We need the hub of a transport wheel for a ball machine that is pulled across courts and paths by hand.

- Datum: the wheel's mid-plane, with outward positive.
- The hub turns on a fixed 10 mm steel axle that ends at +8 mm. There an 18 mm washer, 1.6 mm thick, and an M6 button screw, 3.3 mm high, keep it on.
- Inboard it runs against a 20 mm plastic washer whose face is at -21 mm.
- A rubber tyre, 120 mm outside and 27 mm wide, is cured round the hub at about 150 °C. It seats at 84 mm diameter and must not creep round or sideways.
- The screw must not stand out past the tyre's side.
- One wheel may carry the whole loaded machine over a step, 230 N.
- Outdoors, walking pace, 4,000 pieces a year.

The curing heat rules out ABS, so I mould the hub in PA6 with 30% glass. It also runs directly on the axle: 230 N over 10 x 28.4 mm is 0.8 MPa on average, so no separate bearing is needed.

The bore opens from 10.2 mm outside to 10.8 mm inside, as draft for the core. The hub's length leaves 0.6 mm of end play between the two washers.

A 3 mm web joins the middle to the rim, with five ribs of 2.8 mm on both sides. This keeps the walls near 3 mm, so they cool evenly. A fin stands 5 mm out of the rim and sits inside the rubber, which holds the tyre sideways. A smooth ring wouldn't hold it round, and the tyre could creep. So the fin's edge has eight evenly spaced notches, 6 mm wide and 4 mm deep, right through its thickness, which the rubber fills. The wheel runs free, so only the axle's friction turns the hub against the tyre: with a coefficient of 0.4, 230 N at 5 mm radius gives 0.46 N m, or 10 N at the notches' 45 mm. Eight flanks of 11 mm² share it, so the rubber bears about 0.12 MPa, which is little for it.

The outer face has a 20 mm recess. Washer and screw end at 12.9 mm from the mid-plane, just under the hub's 13.2 mm face.

CAD program (FreeCAD, mm):

```python
"""Wheel hub."""

import math

import FreeCAD as App
import Part
from FreeCAD import Vector

AXLE_L = 298
WHEEL_W = 27
WHEEL_X = 141
HUB_R = 42
HUB_RIBS = 5
FIN_NOTCHES, NOTCH_W, NOTCH_DEPTH = 8, 6, 4  # the rubber fills them, and can't creep round
HUB_DISC, HUB_RECESS = 24, 10  # radii: the middle and the ribs stand level with the rim, and the screw is sunk
LUG_X = 118  # from the machine's middle, like WHEEL_X: the face behind the 2 mm inboard washer


def half_section(points):
    """A face of (radius, z) points, to be revolved about Z."""
    return Part.Face(Part.makePolygon([Vector(r, 0, z) for r, z in [*points, points[0]]]))


def wheel_rim():
    """Where hub and tyre meet: a fin holds the tyre sideways, and the notches in its edge hold it round."""
    half = WHEEL_W / 2
    return [(HUB_R - 0.25, -half), (HUB_R, -1.5), (HUB_R + 5, -1.3), (HUB_R + 5.03, 0), (HUB_R + 5, 1.3), (HUB_R, 1.5), (HUB_R - 0.25, half)]


def drafted_block(x, length, width, height, taper):
    """A block on the XY plane, centred on (x, 0), whose sides lean in by taper degrees over its height."""
    wires = []
    for z in (0, height):
        inset = abs(z) * math.tan(math.radians(taper))
        a, b = length / 2 - inset, width / 2 - inset
        corners = [(-a, -b), (a, -b), (a, b), (-a, b), (-a, -b)]
        wires.append(Part.makePolygon([Vector(x + dx, dy, z) for dx, dy in corners]))
    return Part.makeLoft(wires, True, True)


HUB_FACE = AXLE_L / 2 - WHEEL_X - 0.3

half, face, back, disc, recess = WHEEL_W / 2, HUB_FACE, LUG_X + 2.3 - WHEEL_X, HUB_DISC, HUB_RECESS
top = half - 0.3
axis = Vector(0, 0, 1)
section = half_section([*wheel_rim(), (HUB_R - 2.8, half), (HUB_R - 3.2, 1.5), (disc + 0.5, 1.5), (disc, top), (recess + 0.2, top), (recess, face), (5.1, face), (5.4, back), (8, back),
                        (8.5, face - 3), (recess + 2.6, face - 3), (recess + 2.8, top - 2.8), (disc - 2.7, top - 2.8), (disc - 2.3, -1.5), (HUB_R - 3.2, -1.5), (HUB_R - 2.8, -half)])
hub = section.revolve(Vector(0, 0, 0), axis, 360)

# round the two edges of the middle's top face
for edge_r, fillet_r in ((disc, 1), (recess + 0.2, 0.5)):
    edges = [e for e in hub.Edges if isinstance(e.Curve, Part.Circle) and abs(e.Curve.Radius - edge_r) < 1e-4]
    hub = hub.makeFillet(fillet_r, edges)

ribs = []
for k in range(HUB_RIBS):
    for height in (top - 0.4, -10):
        rib = drafted_block((disc + HUB_R - 3) / 2, HUB_R - disc - 1, 2.8, height, 1.5)
        ribs.append(rib.rotated(Vector(0, 0, 0), axis, 360 * k / HUB_RIBS))
hub = hub.fuse(ribs).removeSplitter()

for k in range(FIN_NOTCHES):
    for reach in (2, -2):  # drafted both ways from the mould's parting
        notch = drafted_block(HUB_R + 5, 2 * NOTCH_DEPTH, NOTCH_W, reach, -1.5)
        hub = hub.cut(notch.rotated(Vector(0, 0, 0), axis, 360 * k / FIN_NOTCHES))

result = hub.removeSplitter()
Part.show(result)
```
